This gear turns a motor's drive through a right angle and passes it on. It runs loose on a fixed 2 mm steel pin; heights are from the motor's axis, which crosses the pin. An acetal motor pinion with 8 teeth, module 0.5, shifted outward by 0.5 module and with 5.3 mm tips, starts 5.05 mm from the pin and must be slowed 3.25 times. An acetal idler with 36 teeth, module 0.5, shifted inward by 0.55 module and with 18.9 mm tips, stands on a parallel axis 11.25 mm away, from -1.1 to 1.6 mm, and must turn four times slower still. The idler's hub leaves a radius of 7.6 mm free below it. A boss 4.4 mm across supports the gear at -4.35 mm, and the next gear on the pin starts at 2.9. Peak torque is 28 mN m, in damp air, greased. 40,000 a year.

Both neighbours are acetal, so this one is nylon, moulded in one piece. The ratios give 26 crown teeth and a 9-tooth pinion above them.

The crown teeth stand between radii of 6.3 and 7.2 mm, on a disc 14.7 mm across that clears the idler's hub by 0.25 mm. Their tips stop at -1.65 mm, under the idler. The small pinion is shifted outward by 0.55 module, which leaves 0.65 mm of wall over the 2.1 mm bore. At 28 mN m its tooth root sees 6 x 9.7 x 1.0 / (2.7 x 0.85²) = 30 MPa; moist nylon yields at about 45.

A plain neck runs up to 2.85 mm and spaces the next gear. Three gates lie in dimples 0.4 mm deep in the back, outside the boss, so their stubs touch nothing.

CAD program (CadQuery, mm):

```python
"""Crown gear."""

from math import acos, cos, pi, radians, sin, tan
import cadquery as cq


class Teeth:
    def __init__(self, count, module, shift, tip_d, root_d):
        self.count, self.module, self.shift = count, module, shift
        self.tip_d, self.root_d = tip_d, root_d


THRUST_GAP = 0.05
PIN_PLAY = 0.1  # on the diameter of the gears that run on the ground steel pin
LEAD_IN = 0.3
PIN_D = 2
PINION, CROWN_TEETH = Teeth(8, 0.5, 0.5, 5.3, 3.1), 26
CROWN_PINION = Teeth(9, 0.5, 0.55, 5.9, 3.4)
PRESSURE_ANGLE, BACKLASH, ROOT_ROUND = 20, 0.12, 0.35  # degrees; in modules
GATES, GATE_AT, GATE_DIMPLE_D, GATE_DIMPLE_DEPTH = 3, 4, 1.8, 0.4  # each loose gear's gates lie sunk in dimples
CROWN_BACK, CROWN_ROOT, CROWN_TIP = -4.3, -2.8, -1.65
CROWN_PINION_FROM, CROWN_PINION_TO, CROWN_SHANK_D, CROWN_NECK_D = -1.4, 1.9, 6, 3.35  # the round lengths below and above its pinion
CROWN_INNER, CROWN_OUTER, CROWN_D, CROWN_BACKLASH = 6.3, 7.2, 14.7, 0.08  # radii between which the teeth stand; the disc
COMPOUND_BACK = 2.9
CROWN_TOP = COMPOUND_BACK - THRUST_GAP
ROTOR_RATIO = CROWN_TEETH / PINION.count


def polar(radius, angle):
    return radius * cos(angle), radius * sin(angle)


def involute(angle):
    return tan(angle) - angle


def base_radius(teeth):
    return teeth.module * teeth.count / 2 * cos(radians(PRESSURE_ANGLE))


def half_tooth(teeth, radius):
    """Half the angle that an involute tooth fills at that radius; it is radial inside the base circle."""
    alpha = radians(PRESSURE_ANGLE)
    at_pitch = (pi / 2 + 2 * teeth.shift * tan(alpha) - BACKLASH / 2) / teeth.count
    return at_pitch + involute(alpha) - involute(acos(min(base_radius(teeth) / radius, 1)))


def spur(teeth, z, gap=False):
    """A spur gear's outline at height z, with rounded roots. It has a tooth on +x, or a gap on -x."""
    root, tip, step = teeth.root_d / 2, teeth.tip_d / 2, 2 * pi / teeth.count
    foot = root + ROOT_ROUND * teeth.module
    start = max(base_radius(teeth), foot)
    first = gap * (pi + step / 2)

    def flank(radius, side, middle):
        return polar(radius, middle + side * half_tooth(teeth, radius))

    outline = cq.Workplane("XY", origin=(0, 0, z)).moveTo(*flank(foot, -1, first))
    for k in range(teeth.count):
        middle = first + k * step
        if start > foot:
            outline = outline.lineTo(*flank(start, -1, middle))
        outline = (
            outline.threePointArc(flank((start + tip) / 2, -1, middle), flank(tip, -1, middle))
            .threePointArc(polar(tip, middle), flank(tip, 1, middle))
            .threePointArc(flank((start + tip) / 2, 1, middle), flank(start, 1, middle))
        )
        if start > foot:
            outline = outline.lineTo(*flank(foot, 1, middle))
        outline = outline.threePointArc(polar(root, middle + step / 2), flank(foot, -1, middle + step))
    return outline.close()


def crown_tooth_section(radius):
    """A crown tooth across that radius: the rack that the motor pinion rolls on there."""
    rolling = radius / ROTOR_RATIO
    slope = tan(acos(base_radius(PINION) / rolling))
    thick = 2 * rolling * (pi / PINION.count - half_tooth(PINION, rolling)) - CROWN_BACKLASH
    root, tip = (thick / 2 - slope * (z + rolling) for z in (CROWN_ROOT, CROWN_TIP))
    return [(-root, CROWN_ROOT), (root, CROWN_ROOT), (tip, CROWN_TIP), (-tip, CROWN_TIP)]


def gate_dimples(z, radius=GATE_AT):
    """The hollows in a gear's back, at height z, that keep the stubs of its gates off all running faces."""
    dimple = cq.Solid.makeCone(GATE_DIMPLE_D / 2, (GATE_DIMPLE_D - GATE_DIMPLE_DEPTH) / 2, GATE_DIMPLE_DEPTH)
    return (
        cq.Workplane("XY", origin=(0, 0, z))
        .polarArray(radius, 0, 360, GATES)
        .eachpoint(lambda place: dimple.moved(place), useLocalCoordinates=True)
    )


disc, shank, neck = CROWN_D / 2, CROWN_SHANK_D / 2, CROWN_NECK_D / 2
gear = (
    cq.Workplane("XZ")
    .polyline([(0, CROWN_BACK), (disc, CROWN_BACK), (disc, CROWN_ROOT), (shank, CROWN_ROOT), (shank, CROWN_PINION_FROM),
               (neck, CROWN_PINION_FROM), (neck, CROWN_TOP), (0, CROWN_TOP)])
    .close()
    .revolve(360, (0, 0, 0), (0, 1, 0))
)

tooth = (
    cq.Workplane("YZ", origin=(CROWN_INNER, 0, 0))
    .polyline(crown_tooth_section(CROWN_INNER))
    .close()
    .workplane(offset=CROWN_OUTER - CROWN_INNER)
    .polyline(crown_tooth_section(CROWN_OUTER))
    .close()
    .loft(ruled=True)
    .val()
)
crown = cq.Workplane("XY").polarArray(0, 0, 360, CROWN_TEETH).eachpoint(lambda place: tooth.moved(place))
pinion = spur(CROWN_PINION, CROWN_PINION_FROM, gap=True).extrude(CROWN_PINION_TO - CROWN_PINION_FROM)
gear = gear.union(crown).union(pinion)

gear = gear.faces("<Z").workplane(origin=(0, 0, 0)).hole(PIN_D + PIN_PLAY)
gear = gear.faces("<Z").edges(cq.selectors.RadiusNthSelector(0)).chamfer(LEAD_IN)
gear = gear.cut(gate_dimples(CROWN_BACK))

result = gear
```
